A wire element at 780 V is potted inside an earthed aluminium tube. Two of these pieces together insulate it from the tube's four walls, while 200 W of heat passes out through them.

- Tube cavity: 10.4 x 53 mm. The element slides in with the insulation already round it.
- Length available: 202 mm between the end barriers.
- Inside, along the two narrow sides, lie strips 8.6 mm wide with outer faces 49.6 mm apart.
- Where the two pieces meet, the path between them from inside to the tube must be at least 6 mm.
- Cement is poured inside and must not find an open corner.
- Heat flow through the broad sides is 9.4 kW/m², at 200 to 300 °C.
- Yearly need: 40,000.

Heat wants thin insulation and 780 V wants no gaps. Flexible, glass-backed mica of 0.5 mm costs about 9,400 x 0.0005 / 0.3 = 16 K and can be folded.

Each piece is a channel 202 mm long and 51.9 mm wide with two 8.5 mm flanges. Two of them face each other, shifted by one sheet thickness, and nest into a sleeve. The flanges lap by 8.5 + 8.5 - 10.4 = 6.6 mm, which gives the surface path and closes all four corners.

Nested, they stand 52.4 mm high, with 0.6 mm of play in the cavity, and leave 0.4 mm over each inner strip. The blank is die-cut flat, then folded over a hot form to a 1 mm inside radius, twice the thickness, so that the mica does not crack.

The part in OpenSCAD (millimetres):

```openscad
// Broad liner. A channel: two of them nest into a sleeve that has no open corner.

$fn = 96;

LENGTH = 216;
CAVITY_H = 53;
RECESS = 0.5;
PLATE_T = 1.5;
SEAL_T = 3.2;
SEAL_ROOM = 0.8;  // air under each end plate, into which the hot silicone swells
SEAT_DEPTH = RECESS + PLATE_T;
PLATE_Y = LENGTH / 2 - SEAT_DEPTH;
SEAL_Y = PLATE_Y - SEAL_ROOM - SEAL_T;
MICA_THIN = 0.5;
MICA_THICK = 1;
MICA_PLAY = 0.6;
FLANGE = 8.5;  // the broad liners' flanges lap by 6.6
FOLD_R = 1;
LINER_H = CAVITY_H - MICA_PLAY - MICA_THIN;
BOX_L = 2 * (SEAL_Y - MICA_THICK);

// A rectangle that stands on the x axis, with its two lower corners rounded.
module trough(width, height, r) {
    hull() {
        for (x = [-1, 1])
            translate([x * (width / 2 - r), r])
                circle(r);
        translate([-width / 2, r])
            square([width, height - r]);
    }
}

module section() {
    difference() {
        trough(LINER_H, FLANGE, FOLD_R + MICA_THIN);
        translate([0, MICA_THIN])
            trough(LINER_H - 2 * MICA_THIN, FLANGE, FOLD_R);
    }
}

module liner() {
    rotate([90, 0, 0])
        linear_extrude(height = BOX_L, center = true)
            section();
}

liner();
```
